This is the floor of the scanner slot round a driverless truck's base. It ties the wall behind the slot to the bumper's carrier below and shields two scanners from beneath. With x forward from the rear wall's front face, y from the centre line and z from the floor:

- The slot wall stands on it at z 90. The truck holds this wall, and the wall holds the plate. It is 4 mm thick, with outer faces at y ±380 and x 302 and 80 × 80 mm chamfered corners.
- The carrier meets it from below at z 82, with outer faces at y ±403 and x 356. It is 4 mm thick and 54 mm deep, and hangs from the plate by its weld.
- The rear wall, 4 mm thick, stands over the plate's rear ends at z 90, and the plate runs to its rear face at x -4.
- Scanner bodies, 92 mm across, are centred at x 295, y ±380, with their undersides at z 92.
- Everything inside the wall must stay open for wheels and castors.

Expect a foot on a corner, 1 kN. Hands touch the edge when cleaning. 200 a year.

Wall and carrier are offset sideways, so a flat plate between them makes the joint without any fold. I use 8 mm S235, which fills the 82 to 90 mm level exactly, laser-cut as one open U.

The inner edge follows the slot wall's inner face and leaves the middle free. The sides are only 28 mm wide. At the front corners the plate swells to y ±436, 10 mm beyond the scanner bodies, so that they are covered from below.

Those corners overhang the carrier by 33 mm, but the carrier hangs from the plate, so the slot wall bears a foot there. From the wall's chamfer to the rounded edge is 111 mm. That gives 1,000 × 111/(113 × 8²/6) = 92 MPa over the chamfer's 113 mm, against 235 MPa for S235. The 4 mm wall would see 368 MPa if it took this moment alone. The carrier, as a rib under the plate, passes it on to the wall's straight front, 136 mm from the plate's side edge, at 1,000 × 136/(4 × 54²/6) = 70 MPa. Its weld must therefore run on round both corners. Outer corners are rounded at 30 and 60 mm, and the cut edges are broken 0.3 mm for the hands that clean the slot.

The part in CadQuery (millimetres):

```python
"""Sill. Its underside lies at z = 0, which is 82 mm over the floor; x and y are the truck's."""

import math
import cadquery as cq

EDGE_BREAK = 0.3  # on the cut edges of sheets that a hand meets
SILL_T = 8
SILL_FRONT, SILL_SIDE = 358, 404
SLOT_FRONT, SLOT_SIDE, SLOT_CHAMFER = 302, 380, 80  # back of the scanners' slot
BASE_T = 4
SCANNER = (295, 380)
REAR_T = 4

tray = SCANNER[1] + 56
slot_front, slot_side = SLOT_FRONT - BASE_T, SLOT_SIDE - BASE_T
slot_chamfer = SLOT_CHAMFER - BASE_T * (1 - math.tan(math.pi / 8))
right = [
    (slot_front, slot_chamfer - slot_side),
    (slot_front - slot_chamfer, -slot_side),
    (-REAR_T, -slot_side),
    (-REAR_T, -SILL_SIDE),
    (SCANNER[0] - 70, -SILL_SIDE),
    (SCANNER[0] - 35, -tray),
    (SILL_FRONT, -tray),
]

sill = cq.Workplane("XY").polyline(right + [(x, -y) for x, y in reversed(right)]).close().extrude(SILL_T)

# corners of the slot, of the steps to the tray, and of the front
sill = sill.edges("|Z").filter(lambda e: e.Center().x > 0 and abs(e.Center().y) < SLOT_SIDE and e.Center().x < SLOT_FRONT).fillet(BASE_T)
sill = sill.edges("|Z").filter(lambda e: 0 < e.Center().x < SCANNER[0] and abs(e.Center().y) > SLOT_SIDE).fillet(30)
sill = sill.edges("|Z and >X").fillet(60)

sill = sill.faces("|Z").edges().chamfer(EDGE_BREAK)

result = sill
```
